This wall closes one long side of a cleaning robot's wet-running body and carries its track; 300 are needed a year. Measured along from mid-length and up from the glass, it is welded to a folded floor (underside 28 up) and end walls (outer faces at ±312). At (242.5, 77) a gearbox inside and a bearing housing outside share a 50 mm pilot hole, with pilots 2.5 and 2 mm long and four M6 screws on a 65 mm circle at 45 degrees, under 28 N m; about (-242.5, 77) an axle's M8 screw slides 15 mm, pushed from a block with two M4 screws at (-192, 66.5) and (-192, 87.5). Nine M6 posts stand at 39.8 up (0, ±138), 77 up (±125), 108 up (±152) and 112 up (±62), and a cover needs M4 screws at ±60 and ±180, 134 up, and 4 mm for foam under its underside, which lies 156 up and falls at 45 degrees from 283.

The wall is flat, so it is laser cut from weldable 5052 sheet. The two pilots meet in one hole and take 4.5 mm together, so 5 mm is the thinnest plate that keeps them apart. It also gives the M4 threads seven turns, with no nuts inside.

The gearbox's torque puts 28 / (4 × 0.0325) = 215 N on each screw, or 7 MPa on the hole's side, so strength doesn't decide.

The foot lies 26 mm above the glass and the ends at ±316. That is 2 and 4 mm past the folded floor and end walls, which leaves a ledge for the weld. The top edge is at 152 mm and drops at 45 degrees behind, parallel to the cover, so the foam has the same 4 mm everywhere.

The posts screw onto clinch studs, pressed into 6 mm holes. The axle's slot is 8.5 mm wide, with 15 mm between its end centres. The outline and the slot get a 0.3 mm chamfer.

CAD program (FreeCAD, mm):

```python
"""Side wall."""

import math
import FreeCAD as App
import Part
from FreeCAD import Vector

WALL_T = 5
WALL_END = 316
WALL_FOOT = 26
SHEET = 2
EDGE_BREAK = 0.3  # on plates and covers that a hand meets and the tumbler can't take
DECK_TOP = 158
DECK_CREASE = 284
SEAL_GAP = 4
WALL_TOP = DECK_TOP - SHEET - SEAL_GAP
DECK_SCREWS = [(y, 134) for y in (-180, -60, 60, 180)]  # a driver reaches them between belt and side plate
TEETH, PITCH, BELT_TEETH = 45, 10, 142
WHEEL_Y = (BELT_TEETH - TEETH) * PITCH / 4
WHEEL_R = 70.7
AXLE_Z = 77
BELT_TOOTH = (5.3, 3.5, 2.5)  # T10 tooth: root, tip, height
ROLLER_D = 62
ROLLER_DROP = WHEEL_R - BELT_TOOTH[2] - ROLLER_D / 2
ROLLER_AXLES = [(y, -ROLLER_DROP) for y in (-138, 0, 138)]  # (y, height above the wheel axles); the idler clears them over its whole travel
TIES, TOP_TIES = [(-152, 31), (152, 31), (-125, 0), (125, 0)], [(-62, 35), (62, 35)]
SPACERS = ROLLER_AXLES + TIES + TOP_TIES
TENSION_TRAVEL = 15
BLOCK_Y = -192
BLOCK_PITCH = 21
COLLAR_BORE = 8.5
BLOCK_HOLES = [(BLOCK_Y, s * BLOCK_PITCH / 2) for s in (-1, 1)]
GEARBOX_PILOT = 50
GEARBOX_PCD = 65
GEARBOX_HOLES = [(GEARBOX_PCD / 2 * math.cos(math.radians(a)), GEARBOX_PCD / 2 * math.sin(math.radians(a))) for a in (45, 135, 225, 315)]
CLEAR = {3: 3.4, 4: 4.5, 5: 5.5, 6: 6.6, 8: 9}
STUD_HOLE = 6
PLAY = 0.2


def outline(points, radius):
    """A polygon with rounded corners."""
    corners = [Vector(x, y, 0) for x, y in points]
    arcs = []
    for before, corner, after in zip(corners[-1:] + corners, corners, corners[1:] + corners[:1]):
        u = (before - corner).normalize()
        v = (after - corner).normalize()
        half = u.getAngle(v) / 2
        reach = radius / math.tan(half)
        middle = corner + (u + v).normalize() * (radius / math.sin(half) - radius)
        arcs.append((corner + u * reach, middle, corner + v * reach))
    edges = []
    for arc, following in zip(arcs, arcs[1:] + arcs[:1]):
        edges.append(Part.Arc(*arc).toShape())
        edges.append(Part.LineSegment(arc[2], following[0]).toShape())
    return Part.Face(Part.Wire(edges))


def slot(x, y, travel, width):
    r = width / 2
    left, right = x - travel / 2, x + travel / 2
    return Part.Face(Part.Wire([
        Part.LineSegment(Vector(left, y - r, 0), Vector(right, y - r, 0)).toShape(),
        Part.Arc(Vector(right, y - r, 0), Vector(right + r, y, 0), Vector(right, y + r, 0)).toShape(),
        Part.LineSegment(Vector(right, y + r, 0), Vector(left, y + r, 0)).toShape(),
        Part.Arc(Vector(left, y + r, 0), Vector(left - r, y, 0), Vector(left, y - r, 0)).toShape(),
    ]))


def hole(x, y, diameter):
    return Part.makeCylinder(diameter / 2, WALL_T, Vector(x, y, 0))


def cut_edges(sheet):
    """The edges of the outline and of all openings but round holes, on both faces of a flat sheet."""
    return [e for e in sheet.Edges if e.BoundBox.ZLength < 0.01 and len(e.Vertexes) == 2]


def edges_broken(sheet):
    return sheet.makeChamfer(EDGE_BREAK, cut_edges(sheet))


def side_wall_as_cut():
    """Lies on x = length, y = height above the glass."""
    crease = DECK_CREASE - (SHEET + SEAL_GAP) * math.tan(math.radians(45 / 2))
    wall = outline([(-WALL_END, WALL_FOOT), (WALL_END, WALL_FOOT), (WALL_END, WALL_TOP - WALL_END + crease), (crease, WALL_TOP), (-WALL_END, WALL_TOP)], 2)
    wall = wall.extrude(Vector(0, 0, WALL_T))

    openings = [hole(WHEEL_Y, AXLE_Z, GEARBOX_PILOT + PLAY)]
    openings += [hole(WHEEL_Y + x, AXLE_Z + y, CLEAR[6]) for x, y in GEARBOX_HOLES]
    openings.append(slot(-WHEEL_Y, AXLE_Z, TENSION_TRAVEL, COLLAR_BORE).extrude(Vector(0, 0, WALL_T)))
    openings += [hole(y, AXLE_Z + z, STUD_HOLE) for y, z in SPACERS]
    openings += [hole(y, z, 4) for y, z in DECK_SCREWS]
    openings += [hole(y, AXLE_Z + z, 4) for y, z in BLOCK_HOLES]
    return wall.cut(openings).Solids[0]


def make_side_wall():
    return edges_broken(side_wall_as_cut())


result = make_side_wall()
Part.show(result)
```
